- Outer post of a robot's lifting mast. One stands on each side, and the pair tilts 13° about a pin at the foot.
- **Datum:** the pin's axis, with heights upward.
- **Pin:** 10 mm in diameter, running across the robot between two cheeks 26 mm apart. The post must turn on a plain bearing.
- **Lower tie plate, 10 mm clear of the front face:** M4 bolts at 43 and 83 mm, 4.7 mm outboard of the post's centre.
- **Tilt cylinder:** M6 screw into the outer side at 288 mm.
- **Upper tie and guide pads, front and rear:** three M4 bolts at 919, 935 and 951 mm.
- **Moving post:** 38.1 mm deep, sliding 2 mm inboard. Its upper pads come down to 964 mm. Its lower pads slide on this post's front and rear faces, over the inboard 9 mm, from 30 to 791 mm.
- **Load:** up to 62 N·m from the tilt cylinder, fore and aft.
- Weight matters. Two a year.

The load bends the post fore and aft, so a rectangular tube stands with its long side that way. At 38.1 × 25.4 mm it matches the moving post's depth and fits between the cheeks with 0.3 mm a side. With 1.6 mm walls the section modulus is about 2,020 mm³, or 1,560 mm³ through the 8.1 mm holes at the lower tie. Even there the full load gives only 62,000 / 1,560 = 40 MPa. That is low for 6063-T6, and the tube needs only sawing and drilling.

It is 978 mm long, from 18 mm below the pin to 960 mm above it, and stops 4 mm under the moving post's upper pads. The 14 mm seat for a bronze bush is reamed through both side walls together, so the bush has support at both ends.

At the lower tie, 8.1 mm holes take sleeves that keep the bolts from crushing the thin walls. Their 12 mm heads hold the plate off the front face, so that the moving post's lower pads pass behind it. The heads reach 1.3 mm inboard of the post's centre and the pads' strip starts at 3.7 mm, which leaves 2.4 mm between them. The outer wall has a 9 mm hole for a rivet nut, since a thread in 1.6 mm would strip. The 6, 10 and 12 mm holes in the same wall, at 125, 107 and 63 mm, hold nothing and may be left out. Turned half round, the same part fits the other side.

The model, in CadQuery:

```python
"""Mast upright.

z = 0 is the tube's lower end, 18 mm below the pin, and +y is the outer side.
The height constants count from the floor, where the pin is at FOOT_Z.
"""

import cadquery as cq

CLEAR = {3: 3.4, 4: 4.5, 5: 5.5, 6: 6.6, 8: 9, 10: 11}
TUBE, TUBE_WALL = 25.4, 1.6
CRUSH_HOLE = 8.1
FOOT_Z = 150
MAST_HALF = 139
UPRIGHT_DEPTH = 38.1
UPRIGHT_Y = MAST_HALF - TUBE / 2
BOTTOM, TOP = 132, 1110
PAD_H = 50
PAD_BOLTS = (-16, 0, 16)
MAST_PAD_Z = TOP - PAD_H / 2
BASE_TIE_Z = 213
BASE_BOLTS = (-20, 20)
BASE_BOLT_Y = 131
MAST_BUSH_D = 14
TILT_EYE_Z = 438
RIVET_NUT_D = 9


def through_x(d, places):
    """Cutters along x through both walls; places are (y, height from the floor)."""
    return (
        cq.Workplane("YZ", origin=(0, 0, -BOTTOM))
        .pushPoints(places)
        .circle(d / 2)
        .extrude(UPRIGHT_DEPTH, both=True)
    )


tube = (
    cq.Workplane("XY")
    .rect(UPRIGHT_DEPTH, TUBE)
    .rect(UPRIGHT_DEPTH - 2 * TUBE_WALL, TUBE - 2 * TUBE_WALL)
    .extrude(TOP - BOTTOM)
    .cut(through_x(CLEAR[4], [(0, MAST_PAD_Z + k) for k in PAD_BOLTS]))
    .cut(through_x(CRUSH_HOLE, [(BASE_BOLT_Y - UPRIGHT_Y, BASE_TIE_Z + k) for k in BASE_BOLTS]))
    .cut(
        cq.Workplane("XZ", origin=(0, 0, FOOT_Z - BOTTOM))
        .circle(MAST_BUSH_D / 2)
        .extrude(TUBE, both=True)
    )
)

# holes in the outer wall only
for d, z in ((RIVET_NUT_D, TILT_EYE_Z), (6, 275), (10, 257), (12, 213)):
    tube = tube.cut(
        cq.Workplane("XZ", origin=(0, TUBE / 2, z - BOTTOM))
        .circle(d / 2)
        .extrude(2 * TUBE_WALL)
    )

result = tube
```
